This frame ties the two jaws of a stalk-cutting gripper to their air cylinder, which pulls with 158 N and pushes with 188 N; sap and grit get everywhere. From the cylinder's 34 mm square front face: a 13 mm boss stands 1.5 mm out, two M4 tie screws with 7 mm heads sit 12 mm off both centre lines in opposite corners, and the jaws turn on a 5 mm pin at 50.5 mm. The jaws, stacked 16.4 mm high, each swing out 22.6°. Their fingers are 22 mm high, and with the blade on one of them they come within 9.5 mm of the pivot's axis. The cylinder's cross pin travels from 39.5 back to 14.5 mm; beyond the jaws, at each end, it has an 8 mm roller, 4 mm wide, that must be guided against up to 300 N sideways. Guards lie 13 mm above and below the middle, with M2.5 screws at 15.5 and 28.5 mm, 10 mm off centre. Five a year.

The frame is a fork: a 4 mm base on the cylinder and two 4.7 mm cheeks with 16.6 mm between them, which leaves the jaws 0.1 mm on each side. I mill it whole from 420 stainless, because the pivot must line up through both cheeks and the guides must harden.

Each cheek has an 8.2 mm slot for its roller, half a millimetre longer than the travel at each end. The roller presses on a line about 3.4 mm long, so at 300 N the contact reaches some 900 MPa. That is why the slots are induction hardened. The strip beside a slot is 3.9 mm wide; even with 300 N in mid-length it bends at about 110 MPa.

Each cheek is 14 mm wide on one side for the guard's screws, but only 8 mm on the other, which clears the tie screw's head by 0.5 mm. Both end in a round nose of 8 mm radius, so the fingers can swing past. The pivot is reamed through both cheeks last.

The part in build123d (millimetres):

```python
"""Jaw frame. Each cheek is narrow on one side, where it clears the head of a tie screw, and ends in a round nose that the open fingers pass.
x runs from the cylinder toward the jaws, and the cylinder's front face lies at x = 152.5; z is up, along the pivot."""

from build123d import *

DOWN = (0, 0, -1)
RIGHT = (1, 0, 0)
CUT = Mode.SUBTRACT


def grid(xs, ys):
    return [(x, y) for x in xs for y in ys]


def both(v):
    return -v, v


PITCH = {2.5: 0.45, 3: 0.5, 4: 0.7, 5: 0.8, 6: 1, 8: 1.25, 10: 1.5, 16: 2}
CLEARANCE = {2.5: 2.9, 3: 3.4, 4: 4.5, 5: 5.5, 6: 6.6, 8: 9, 16: 16.5}
COUNTERBORE = {2.5: 5, 3: 6.2, 4: 8, 5: 10, 6: 11, 8: 15}
LEAD_IN = 0.5
PRESS = 0.02
CYLINDER = 34
CYLINDER_XS = (108, 152.5)
STROKE = 25
TIE_HOLES = [(12, 12), (-12, -12)]
FRAME_HALF_W, FRAME_NARROW, FRAME_HALF_H, FRAME_BASE, FRAME_GAP, FRAME_WAIST = 14, 8, 13, 4, 8.3, 186
PIVOT_X = 203
PIVOT_D = 5
PIN_OPEN = 11
ROLLER_SLOT = 8.2
GUARD_HOLES = grid((168, 181), (-10,))


def block(x0, x1, y0, y1, z0, z1, mode=Mode.ADD):
    with Locations(((x0 + x1) / 2, (y0 + y1) / 2, (z0 + z1) / 2)):
        Box(abs(x1 - x0), abs(y1 - y0), abs(z1 - z0), mode=mode)


def outline(points, r=0):
    """A closed sketch through points, with its corners rounded to r."""
    with BuildSketch() as sketch:
        with BuildLine():
            Polyline(*points, close=True)
        make_face()
        if r:
            fillet(sketch.vertices(), r)
    return sketch.sketch


def oblong(x0, x1, y0, y1, r=0):
    return outline([(x0, y0), (x1, y0), (x1, y1), (x0, y1)], r)


def stadium(x0, x1, r, y=0):
    with BuildSketch() as sketch:
        with Locations(((x0 + x1) / 2, y)):
            SlotCenterToCenter(abs(x1 - x0), 2 * r)
    return sketch.sketch


def prism(sketch, z0, z1, mode=Mode.ADD, plane=Plane.XY):
    extrude(plane.offset(z0) * sketch, z1 - z0, dir=plane.z_dir, mode=mode)


def holes(kind, size, mouths, depth, way=DOWN, head=0):
    """plain, drilled (to a point), reamed, seat (bored, with a lead-in): size is the diameter. clear, sunk, counterbored (head deep), tapped, fine (tapped), blind (tapped): size is the metric thread."""
    r = (CLEARANCE[size] if kind in ("clear", "sunk", "counterbored") else size) / 2
    wall = [(r, 0), (r, depth), (0, depth)]
    if kind == "sunk":
        wall[:1] = [(1.12 * size, 0), (r, 1.12 * size - r)]
    elif kind == "counterbored":
        wall[:1] = [(COUNTERBORE[size] / 2, 0), (COUNTERBORE[size] / 2, head), (r, head)]
    elif kind == "seat":
        wall[:1] = [(r + LEAD_IN, 0), (r, LEAD_IN)]
    elif kind == "drilled":
        wall[2] = (0, depth + 0.6 * r)
    elif kind in ("blind", "reamed"):
        core, bottom = (r - PITCH[size] / 2, depth + 2 * PITCH[size]) if kind == "blind" else (r - 0.05, depth + 1.2)
        wall[2:] = [(core, depth), (core, bottom), (0, bottom + 0.6 * core)]
    tool = Solid.revolve(Face(Wire.make_polygon([(0, 0, 0)] + [(x, 0, z) for x, z in wall])), 360, Axis.Z)
    with Locations(*[Plane(mouth, z_dir=way) for mouth in mouths]):
        add(tool, mode=CUT)


GUIDE_SLOT = (PIVOT_X - PIN_OPEN - STROKE - 0.5, PIVOT_X - PIN_OPEN + 0.5)

x0, x1, half, end = CYLINDER_XS[1], CYLINDER_XS[1] + FRAME_BASE, FRAME_HALF_H, PIVOT_X + FRAME_NARROW
with BuildPart() as frame:
    block(x0, x1, *both(CYLINDER / 2), *both(CYLINDER / 2))
    for s in both(1):
        block(x1, FRAME_WAIST, -s * FRAME_HALF_W, s * FRAME_NARROW, 0, s * CYLINDER / 2)
    prism(stadium(FRAME_WAIST - FRAME_NARROW, PIVOT_X, FRAME_NARROW), *both(half))
    for z0, z1 in (both(FRAME_GAP), (half, CYLINDER), (-CYLINDER, -half)):
        prism(oblong(x1, end + 5, z0, z1, 3.2), *both(FRAME_HALF_W), CUT, Plane.XZ)
    holes("plain", 13.1, [(x0, 0, 0)], FRAME_BASE + 3, RIGHT)
    holes("clear", 4, [(x0, y, z) for y, z in TIE_HOLES], FRAME_BASE, RIGHT)
    holes("reamed", PIVOT_D - PRESS, [(PIVOT_X, 0, half)], 2 * half)
    prism(stadium(*GUIDE_SLOT, ROLLER_SLOT / 2), *both(half), CUT)  # guides the cross pin's rollers against the twist of the two jaws
    for s in both(1):
        holes("tapped", 2.5, [(x, s * y, s * half) for x, y in GUARD_HOLES], half - FRAME_GAP, (0, 0, -s))

result = frame.part
```
